In a sorting box for children from 12 months, one opening is a five-pointed star cut through 12 mm board, and this is the loose block that goes through it. About the block's axis the opening's points lie on a 25 mm radius and its inner corners on 12.5 mm, all then rounded to R3. Small hands will turn the block, push it in askew, chew it and press on it with up to 100 N, so it must neither wedge nor lose a point; a 31.7 mm small parts gauge must not admit it, and we make 20,000 a year.

Five points give five chances to catch, so the block is 1.4 mm smaller than its opening all round. After rounding, its points reach 19.8 mm from the axis and its hollows 11.5 mm.

The points end in R1.6, blunt enough for a mouth. The hollows have R4.4, which an 8 mm cutter can reach, and that cutter is stiff enough to work through the full length of the block.

Beech keeps the points whole. With 100 N sideways on a tip, the section between two hollows, 13.5 mm wide and 33 deep, sees 100 × 10.5 ÷ (33 × 13.5²/6) = 1.0 MPa. The point narrows outwards, so the worst section is 2 mm from its end, where it is 4 mm wide: 100 × 2 ÷ (33 × 4²/6) = 2.3 MPa, still low for beech even across its grain.

The block is 33 mm long and some 36 mm or more across, over the 31.7 mm bore in every direction. It is routed from board with others, has its ends rounded to R0.8 in a sanding drum, and is painted.

The model, in FreeCAD:

```python
"""Star block."""

import FreeCAD as App
import Part
from FreeCAD import Vector
from math import cos, radians, sin, tan

corner_r = 3                                # one radius for the corners of all openings
star_r, star_root_r = 25, 12.5
block_l = 33                                # too long to slip through an opening sideways
block_r = 0.8                               # the ends, as the sanding drum rounds them
block_play = 1.4                            # a side in its own opening, so that it tips in without wedging


def polar(r, angle):
    """A point at this angle, counted anticlockwise from straight up."""
    return Vector(-r * sin(radians(angle)), r * cos(radians(angle)), 0)


def rounded(*corners):
    arcs = []
    for i, corner in enumerate(corners):
        to_last = (corners[i - 1] - corner).normalize()
        to_next = (corners[(i + 1) % len(corners)] - corner).normalize()
        inward = (to_last + to_next).normalize()
        half = to_last.getAngle(to_next) / 2
        setback = corner_r / tan(half)
        start = corner + to_last * setback
        middle = corner + inward * (corner_r / sin(half) - corner_r)
        end = corner + to_next * setback
        arcs.append((start, middle, end))

    edges = []
    for i, (start, middle, end) in enumerate(arcs):
        next_start = arcs[(i + 1) % len(arcs)][0]
        edges.append(Part.Arc(start, middle, end).toShape())
        edges.append(Part.LineSegment(end, next_start).toShape())
    return Part.Face(Part.Wire(edges))


shape = rounded(*[polar(star_root_r if i % 2 else star_r, 36 * i) for i in range(10)])

block = shape.makeOffset2D(-block_play).extrude(Vector(0, 0, block_l))
end_edges = [e for e in block.Edges if abs(e.Vertexes[0].Z - e.Vertexes[-1].Z) < 1e-6]
result = block.makeFillet(block_r, end_edges)

Part.show(result)
```
